We need a strip that holds the foot of the clear end panel on a benchtop slide stainer. There is one at each end of the machine, and the same part should fit both.

Measure from the machine's end face, the front edge and the top of the steel deck. The panel is 8 mm thick, with its outer face 1.5 mm in from the end. Its foot stands 3 mm above the deck and runs from 0.5 to 307 mm behind the front edge. The deck has two M3 nuts, 14 mm in from the end, at 43.5 and 263.5 mm behind the front edge.

The rear housing begins 308 mm behind the front edge. The basin's rim begins 18.5 mm in from the end.

The hood weighs about 7.5 kg, so one strip carries at most half, 37 N. The panel must not slide sideways when pushed. Expect splashes of water and ethanol, and xylene vapour, at 15 to 40 °C. Quantity is 600 a year.

The panel's foot needs support from below and a stop on both sides, so the strip is a flat bar with one long groove. It is aluminium 6061-T6, sawn to 307 mm, milled and powder coated.

The section is 18 x 7 mm. A groove 4 mm deep leaves 3 mm under the panel, which is the height asked for. The groove is 8.9 mm wide for an 8 mm panel. The 0.9 mm of play takes the coat on both walls and some variation in the sheet. With the panel so close to the machine's end, the outer lip is only 1.3 mm wide.

Two 3.4 mm holes pass M3 screws into the deck's nuts. They lie 14 mm in from the end, so a 5.7 mm screw head sits on the wide inner land and stays 0.95 mm clear of the groove. The holes are 220 mm apart and centred on the length. Turned end for end, the strip therefore fits the other end of the machine.

The part in build123d (millimetres):

```python
"""End strip: x along it from the middle of its length, 153.5 mm behind the machine's front edge; y in from the end face, z up from the deck."""

from build123d import *

DEPTH = 400
WALL_X = 92
CLEAR = {3: 3.4, 4: 4.5}
STRIP_W, STRIP_H, STRIP_GROOVE, STRIP_SCREW_Y, STRIP_PITCH = 18, 7, 4, 14, 220
STRIP_L = DEPTH - WALL_X - 1
PANE = 8
PANE_Y = 1.5
INSIDE_Y = PANE_Y + PANE
GROOVE_Y = (PANE_Y - 0.2, INSIDE_Y + 0.7)
DOWN = (Align.CENTER, Align.CENTER, Align.MAX)
CUT = Mode.SUBTRACT


def row(count, pitch, middle=0):
    return [middle + pitch * (k - (count - 1) / 2) for k in range(count)]


def block(xs, ys, zs, mode=Mode.ADD):
    with Locations(tuple(sum(span) / 2 for span in (xs, ys, zs))):
        Box(*(abs(b - a) for a, b in (xs, ys, zs)), mode=mode)


def holes(places, d, depth=12, origin=Pos()):
    """Holes that go down from places; origin is where the piece stands among them."""
    with Locations(*[origin.inverse() * p for p in places]):
        Cylinder(d / 2, depth, align=DOWN, mode=CUT)


with BuildPart() as part:
    block(row(2, STRIP_L), (0, STRIP_W), (0, STRIP_H))
    block(row(2, STRIP_L), GROOVE_Y, (STRIP_H - STRIP_GROOVE, STRIP_H), CUT)  # takes the end panel
    holes([Pos(x, STRIP_SCREW_Y, STRIP_H) for x in row(2, STRIP_PITCH)], CLEAR[3])

result = part.part
```
